A foot pedal releases the reclining mast of a stair climber. Stepping on it by accident would let a passenger go, so a guard must cover it until the attendant lifts the guard by a cable.

Positions are to the rear and up from the guard's hinge axis:
- Cheek plates on both sides, 80 mm apart inside, with 6.2 mm holes for a 6 mm hinge pin
- Flat rear face of the mast, 13 mm in front
- Pedal: 18 mm bar at (85, 6), between two arms whose inner faces are 67 mm apart
- Tops of the latches, 21 mm below the hinge
- Cable 17 mm right of the middle, pulling upward with 14 mm of travel; the guard must lift 30 degrees
- A misplaced foot: 300 N down anywhere on the guard
- It must fall shut by itself.

300 a year.

A foot pressing on the guard must not reach the pedal, so the guard needs a stop. Its floor runs forward until its edge meets the mast's rear face, 11 to 14 mm below the hinge. Pressing down only drives it harder against the mast.

From there the sheet passes over the latches, rises between the arms in front of the pedal and bends over it as a hood, 9 mm clear of the bar. It is 65 mm wide, to pass between the arms. Two ears, 79 mm over the outside, fit between the cheeks and take the pin in 6.3 mm holes.

With 300 N at the hood's tip, the floor behind the ears sees 300 x 82 / 97.5 = 252 MPa in 3 mm sheet. S235 would yield; S355 holds.

The cable's hole is 26 mm behind the hinge, which turns 14 mm of pull into about 30 degrees. The guard is laser-cut, folded and zinc-plated, and the ears are drilled in line after folding.

The part in build123d (millimetres):

```python
"""Pedal guard. x runs to the rear, y to the right and z up; the hinge axis lies along y at x = 33, z = 232."""

from math import acos, atan2, cos, degrees, radians, sin, tan
from build123d import *

X, Y, Z = Vector(1, 0, 0), Vector(0, 1, 0), Vector(0, 0, 1)
CUT = Mode.SUBTRACT


def polar(radius, angle, centre=(0, 0)):
    return centre[0] + radius * cos(radians(angle)), centre[1] + radius * sin(radians(angle))


def bearing_of(a, b):
    return degrees(atan2(b[1] - a[1], b[0] - a[0]))


MAST_D = 40
BACK = MAST_D / 2
GUARD_AT = (33, 232)
GUARD_W = 79
GUARD_T = 3
CABLE_Y = 17


def profile(*corners):
    """A face from corners (x, y) or (x, y, radius)."""
    points, runs = [Vector(c[0], c[1]) for c in corners], []
    for k, corner in enumerate(corners):
        here, radius = points[k], corner[2] if len(corner) > 2 else 0
        back, on = (points[k - 1] - here).normalized(), (points[(k + 1) % len(points)] - here).normalized()
        half = acos(max(-1, min(1, back.dot(on)))) / 2
        reach = radius / tan(half)
        runs.append([here + back * reach, here + (back + on).normalized() * (radius / sin(half) - radius), here + on * reach] if radius else [here])
    edges = []
    for run, following in zip(runs, runs[1:] + runs[:1]):
        if len(run) > 1:
            edges.append(Edge.make_three_point_arc(*run))
        if (run[-1] - following[0]).length > 1e-6:
            edges.append(Edge.make_line(run[-1], following[0]))
    face = Face(Wire(edges))
    return face if face.normal_at().Z > 0 else -face


def folded(points, thickness, radius=None):
    """The section of a folded sheet: one face follows the points, the metal lies to their left."""
    radius, face, other = radius or thickness, [], []
    for k, p in enumerate(points):
        before = bearing_of(points[k - 1], p) if k else bearing_of(p, points[1])
        turn = (bearing_of(p, points[k + 1]) - before + 180) % 360 - 180 if 0 < k < len(points) - 1 else 0
        face.append((*p, radius + thickness * (turn > 0) if turn else 0))
        other.append((*polar(thickness / cos(radians(turn / 2)), before + turn / 2 + 90, p), radius + thickness * (turn < 0) if turn else 0))
    return profile(*face, *other[::-1])


def channel(low, high, height, thickness):
    return folded([(low, height), (low, 0), (high, 0), (high, height)], thickness)


def at(x, y, z, way=Z, turn=0):
    """A place whose z points along way, and whose x stays as near to X as it can."""
    way = Vector(way).normalized()
    across = X - way * way.X if abs(way.X) < 0.99 else Y - way * way.Y
    return Plane((x, y, z), across, way).location * Rot(0, 0, turn)


def drilled(place, *steps, blind=False, countersink=0):
    """A hole from the place, against its z: steps are (diameter, depth). A blind one ends in the drill's point."""
    corners, depth = [(0, 0)], 0
    for d, end in steps:
        corners += [(countersink / 2, 0), (d / 2, (d - countersink) / 2)] if countersink and not depth else [(d / 2, -depth)]
        corners.append((d / 2, -end))
        depth = end
    corners.append((0, -depth - blind * steps[-1][0] / 2 / tan(radians(59))))
    add(place * Solid.revolve(Plane.XZ * profile(*corners), 360, Axis.Z), mode=CUT)


GUARD_FLOOR = GUARD_AT[1] - 14
GUARD_EYE = (GUARD_AT[0] + 26, CABLE_Y)

with BuildPart() as guard:
    extrude(Plane.XZ * folded([(BACK, GUARD_FLOOR), (76, GUARD_FLOOR), (103, 265), (131, 252)], GUARD_T), GUARD_W / 2 - 2 * GUARD_T - 1, both=True)
    with BuildPart() as ears:
        extrude(Plane.YZ.offset(GUARD_AT[0] - 8) * channel(-GUARD_W / 2, GUARD_W / 2, 22, GUARD_T).moved(Pos(0, GUARD_FLOOR)), 24, dir=X)
        fillet(ears.edges().filter_by(Axis.Y).group_by(Axis.Z)[-1], 7)
    drilled(at(GUARD_AT[0], -GUARD_W / 2, GUARD_AT[1], -Y), (6.3, GUARD_W))
    drilled(at(*GUARD_EYE, GUARD_FLOOR, -Z), (3, GUARD_T))

result = guard.part
```
